- What it does: closes the rear of a toy's steering gearbox, steadies the motor and holds the angle sensor.
- Datum: x left, z up from the axle's centre; y rearward, in mm. The box's mouth lies at y 5.2 and spans x −29 to 30, z 18 to 55.
- Motor: axis (18, 30.5), front face at y −3.7, rim 20.1 across and 15.1 over flats, which face left and right. Its 2 mm shaft ends at y 5.3. Beside it a 20.7 wheel turns at (5.5, 31.0).
- Gear pins, 2 across, end at y 5.8 at (5.5, 31.0), (−0.9, 41.7) and (−6.8, 30.7). The box already fixes their places. With the steering blocked, the last pushes sideways on the cover with up to 22 N, the others with under 10 N. Each carries a 20.7 wheel, with its rear face at y 3.0, −0.6 and −4.9 in turn, which mustn't slide back.
- Sensor 11 × 12 × 2.1, back at y 2.3, on a shaft at (−21.5, 33.5) that ends in a 3 mm journal.
- Screws, 2 mm: from behind at (13.4, 44.4) and (−26, 21.4), from the front at (−24.7, 46.2), head seat at y −20.8 on a 1.6 wall.
- Five thin leads leave with plugs already fitted.
- 60,000 a year.

The box fixes the pins, so the cover mustn't fight it. Its pin holes are 2.14 mm with a lead-in: it slips over three pins at once and still steadies them.

I mould a 1.6 mm ABS plate with all the work on its inner side. Three fingers bear on the motor's face and reach 2.4 mm over its rim with 0.03 mm of play. They are cut back to a 21.7 mm circle, which, after draft, leaves the neighbouring wheel 0.4 mm.

Two cheeks hold the sensor's 11 mm body with 0.05 mm a side, so it can't turn with its shaft. Between them a small boss takes the 3 mm journal in a 3.15 mm hole.

The front screw needs a post 24 mm long. Its root is cored from outside so that the plate doesn't sink there.

Leads with plugs can't be threaded through holes, so two 3 mm notches open to the top edge.

The model, in build123d:

```python
"""Steering cover."""

from math import acos, atan2, cos, degrees, dist, radians, sin, tan
from build123d import *

WALL = 1.6
DRAFT = 0.6
SMALL_PILOT, SMALL_CLEAR, SMALL_BOSS = 1.55, 2.2, 4.4  # for 2 mm tapping screws
PINION, FIRST_WHEEL, SECOND_WHEEL = (10, 0.5, 0.3), (36, 0.5, -0.3), (34, 0.5, -0.3)
LAST_PINION, OUTPUT_WHEEL = (12, 0.7, 0.3), (36, 0.7, -0.3)
STEER_WHEEL, SECTOR_WHEEL = (40, 0.5, -0.3), (50, 0.5, -0.3)
STAGES = [(PINION, FIRST_WHEEL), (PINION, SECOND_WHEEL), (LAST_PINION, OUTPUT_WHEEL)]
STEER_STAGES = [(PINION, STEER_WHEEL)] * 3 + [(PINION, SECTOR_WHEEL)]
CENTRES, STEER_CENTRES = ([(a[0] + b[0]) * a[1] / 2 for a, b in train] for train in (STAGES, STEER_STAGES))
COVER_PIN_HOLE = 2.14
BOX_FRONT = -22
BOX_REAR = 5.2
BOX_RIGHT, BOX_LEFT, BOX_BOTTOM, BOX_TOP, BARREL_OUT = -29, 11, 18.4, 50.5, 12.1
HOOD_HALF = 12
HOOD_TOP = 54.6
STEER_MOTOR_AT, STEER_MOTOR_FACE, MOTOR_PLAY, MOTOR_SEAT, SECTOR_AT = (18, 30.5), -3.7, 0.03, 2.4, (-21.5, 33.5)
CLUTCH_Y = 3
CLUTCH_RISE = 2.3
MIDDLE_GEAR_Y = -0.6
STEER_GEAR_Y = -4.9
STEER_GEAR_DROP = 10.7
STEER_PIN_Y = 5.8
COVER_SCREWS, CORNER_SCREW, CORNER_SINK = [(13.4, 44.4), (-26, 21.4)], (-24.7, 46.2), 1.2  # two from behind, one from the front
MOTOR_WIRES_X, SENSOR_WIRES_X, BOX_WIRES_Z = 8.4, -8, 50.8
SECTOR_JOURNAL = 3
SENSOR = (11, 12, 2.1)
SENSOR_Y = 2.3
PLANES = {"X": Plane.YZ, "Y": Plane.XZ, "Z": Plane.XY}  # sketch axes: (y, z), (x, z), (x, y)


def polar(r, angle, centre=(0, 0)):
    return centre[0] + r * cos(radians(angle)), centre[1] + r * sin(radians(angle))


def bearing(a, b):
    return degrees(atan2(b[1] - a[1], b[0] - a[0]))


def between(a, ra, b, rb):
    """The point ra from a and rb from b, on the left of the way from a to b."""
    d = dist(a, b)
    return polar(ra, bearing(a, b) + degrees(acos((ra**2 + d**2 - rb**2) / (2 * ra * d))), a)


def slope(length, angle=DRAFT):
    return abs(length) * tan(radians(angle))


def outline(points, r=0):
    """A polygon; a third number on a point is that corner's radius."""
    if sum(a[0] * b[1] - b[0] * a[1] for a, b in zip(points, [*points[1:], points[0]])) < 0:
        points = points[::-1]
    with BuildSketch() as sketch:
        Polygon(*[p[:2] for p in points], align=None)
        for p in points:
            if radius := p[2] if len(p) > 2 else r:
                fillet(sketch.vertices().sort_by_distance((*p[:2], 0))[0], radius)
    return sketch.sketch


def block(u0, u1, v0, v1, r=0):
    return outline([(u0, v0), (u1, v0), (u1, v1), (u0, v1)], r)


def discs(d, *centres):
    with BuildSketch() as sketch:
        with Locations(*map(tuple, centres or [(0, 0)])):
            Circle(d / 2)
    return sketch.sketch


def plane_at(axis, at):
    return PLANES[axis].offset(-at if axis == "Y" else at)


def prism(sketch, axis, start, end, draft=0):
    """The sketch carried along an axis; with draft it narrows toward the end."""
    solids = []
    for face in sketch.faces():
        face = face if face.normal_at().Z > 0 else -face
        solid = Solid.extrude(face, (0, 0, abs(end - start)))
        if draft:
            solid = solid.draft([f for f in solid.faces() if abs(f.normal_at().Z) < 0.5], Plane.XY, draft)
        solids.append(plane_at(axis, start) * (solid if (end > start) != (axis == "Y") else solid.mirror(Plane.XY)))
    return solids


def pad(sketch, axis, start, end, draft=0):
    add(prism(sketch, axis, start, end, draft))


def pocket(sketch, axis, start, end, draft=0):
    add(prism(sketch, axis, start, end, draft), mode=Mode.SUBTRACT)


def turned(profile, axis="Z", centres=((0, 0),), mode=Mode.ADD):
    """Revolves points (radius, place along the axis, corner radius) about each centre."""
    section = Plane.XZ * outline([(p[0], -p[1] if axis == "Y" else p[1], *p[2:]) for p in profile])
    solid = revolve(section, Axis.Z, mode=Mode.PRIVATE).solid()
    solids = [PLANES[axis] * Pos(*c) * solid for c in centres]
    if mode != Mode.PRIVATE:
        add(solids, mode=mode)
    return solids


def hole(d, axis, mouth, end, centres=((0, 0),), lead=0.3, grips=False):
    """A cored hole with a lead-in; a deep one has draft, unless it grips a pin or bears on one."""
    way, r = (1 if end > mouth else -1), d / 2
    taper = slope(end - mouth) / 2 if abs(end - mouth) > 3 and not grips else 0
    turned([(0, mouth), (r + taper + lead, mouth), (r + taper, mouth + way * lead), (r - taper, end), (0, end)], axis, centres, Mode.SUBTRACT)


CLUTCH_AT = polar(STEER_CENTRES[0], 180 - CLUTCH_RISE, STEER_MOTOR_AT)
STEER_GEAR_AT = polar(STEER_CENTRES[3], -STEER_GEAR_DROP, SECTOR_AT)
MIDDLE_GEAR_AT = between(STEER_GEAR_AT, STEER_CENTRES[2], CLUTCH_AT, STEER_CENTRES[1])


def half_moon(at, away_from):
    """A thrust pad on the side of a pin that the neighbouring wheel leaves free."""
    way = bearing(away_from, at)
    return outline([polar(2.6, way + a, at) for a in (-90, -50, 0, 50, 90)], 0.5)


def box_outline():
    (x, z), r = STEER_MOTOR_AT, BARREL_OUT
    return outline([(BOX_RIGHT, BOX_BOTTOM, 3), (x + r, BOX_BOTTOM, 11.5), (x + r, z + r, 11.5), (BOX_LEFT, z + r, 1), (BOX_LEFT, BOX_TOP, 2.5), (BOX_RIGHT, BOX_TOP, 2.5)])


def hood_outline():
    return block(-HOOD_HALF, HOOD_HALF, STEER_MOTOR_AT[1], HOOD_TOP - 0.3, 2.5)


def motor_section(m, play=0):
    """A can with its two flats, which face y."""
    with BuildSketch() as section:
        Circle(m["d"] / 2 + play)
        Rectangle(2 * m["d"], m["flats"] + 2 * play, mode=Mode.INTERSECT)
    return section.sketch


MOTOR_130 = dict(d=20.1, flats=15.1, body=25, cap=5, boss=6.1, boss_h=1.6, shaft=9, tabs=3)

(x, z), (sx, sz), half, post_end = STEER_MOTOR_AT, SECTOR_AT, SENSOR[0] / 2 + 0.05, BOX_FRONT + WALL + CORNER_SINK
with BuildPart() as cover:
    for shape in (box_outline(), hood_outline(), discs(SMALL_BOSS + 0.6, COVER_SCREWS[0])):
        pad(shape, "Y", BOX_REAR, BOX_REAR + WALL)
    # three fingers, with a lead-in, bear on the motor's face and centre its front rim; they stand clear of the clutch wheel
    face, rim = STEER_MOTOR_FACE + 0.05, STEER_MOTOR_FACE - MOTOR_SEAT
    pad(block(x + 6, x + 9.8, z - 3, z + 3), "Y", BOX_REAR, rim, DRAFT)
    for up in (1, -1):
        pad(block(x - 6.4, x - 3.6, z + up * 7, z + up * 10.35), "Y", BOX_REAR, rim, DRAFT)
        pad(block(x - 4.6, x - 0.6, z + up * 6.6, z + up * 9.9), "Y", BOX_REAR, face, DRAFT)
    pocket(discs(STEER_WHEEL[0] * STEER_WHEEL[1] + 1.7, CLUTCH_AT), "Y", rim, BOX_REAR, DRAFT)
    pocket(Pos(x, z) * Rot(0, 0, 90) * motor_section(MOTOR_130, MOTOR_PLAY), "Y", rim, face)
    pocket(Pos(x, z) * Rot(0, 0, 90) * motor_section(MOTOR_130, 0.35), "Y", rim, rim + 0.8, 25)
    right, floor, top = BOX_RIGHT + WALL + 0.1, BOX_BOTTOM + WALL + 0.1, BOX_TOP - WALL - 0.1
    for lip in ((right, right + 1.2, sz - 3, sz + 3), (-12, 0, floor, floor + 1.2), (-20, -13, top - 1.2, top), (x + 9, x + 10.3, z - 1.5, z + 1.5)):
        pad(block(*lip), "Y", BOX_REAR, BOX_REAR - 1.2)
    for up in (1, -1):  # cheeks that key the sensor, with a lead-in
        tip = SENSOR_Y - SENSOR[2]
        cheek = [(BOX_REAR, half - 1.1), (SENSOR_Y + 0.05, half - 1.1), (SENSOR_Y + 0.05, half), (tip + 0.5, half), (tip, half + 0.4), (tip, half + 1.3), (BOX_REAR, half + 1.4)]
        add(prism(outline([(y, sz + up * h) for y, h in cheek]), "X", sx - 5, sx + 5)[0] & prism(block(sx - 4, sx + 4, sz - 9, sz + 9), "Y", BOX_REAR, tip, DRAFT)[0])
    pad(discs(4.8, CLUTCH_AT), "Y", BOX_REAR, CLUTCH_Y + 0.2)
    pad(discs(4.8, MIDDLE_GEAR_AT, STEER_GEAR_AT), "Y", BOX_REAR, CLUTCH_Y + 0.4)
    pad(half_moon(MIDDLE_GEAR_AT, CLUTCH_AT), "Y", BOX_REAR, MIDDLE_GEAR_Y + 0.2, DRAFT)
    pad(half_moon(STEER_GEAR_AT, [(a + b) / 2 for a, b in zip(CLUTCH_AT, MIDDLE_GEAR_AT)]), "Y", BOX_REAR, STEER_GEAR_Y + 0.2, DRAFT)
    for at, tip in ((CLUTCH_AT, CLUTCH_Y), (MIDDLE_GEAR_AT, MIDDLE_GEAR_Y), (STEER_GEAR_AT, STEER_GEAR_Y)):
        hole(COVER_PIN_HOLE, "Y", tip + 0.2, STEER_PIN_Y + 0.1, [at], grips=True)
    pad(discs(SECTOR_JOURNAL + 3.4, SECTOR_AT), "Y", BOX_REAR, SENSOR_Y + 0.3)
    hole(SECTOR_JOURNAL + 0.15, "Y", SENSOR_Y + 0.3, BOX_REAR, [SECTOR_AT], 0.2)
    pad(discs(SMALL_BOSS + 0.2, CORNER_SCREW), "Y", BOX_REAR, post_end, DRAFT)
    hole(SMALL_PILOT, "Y", post_end, post_end + 7.5, [CORNER_SCREW])
    pocket(discs(2.2, CORNER_SCREW), "Y", BOX_REAR + WALL, BOX_REAR - 8, DRAFT)
    pocket(discs(3.2, STEER_MOTOR_AT), "Y", BOX_REAR, BOX_REAR + WALL)  # clears the motor's shaft
    pocket(discs(SMALL_CLEAR, *COVER_SCREWS), "Y", BOX_REAR, BOX_REAR + WALL)
    for way in (MOTOR_WIRES_X, SENSOR_WIRES_X):  # notches open to the edge, so that the leads are laid in with their plugs on
        pocket(block(way - 1.5, way + 1.5, BOX_WIRES_Z - 1.4, HOOD_TOP + 2, 1), "Y", BOX_REAR, BOX_REAR + WALL)

result = cover.part
```
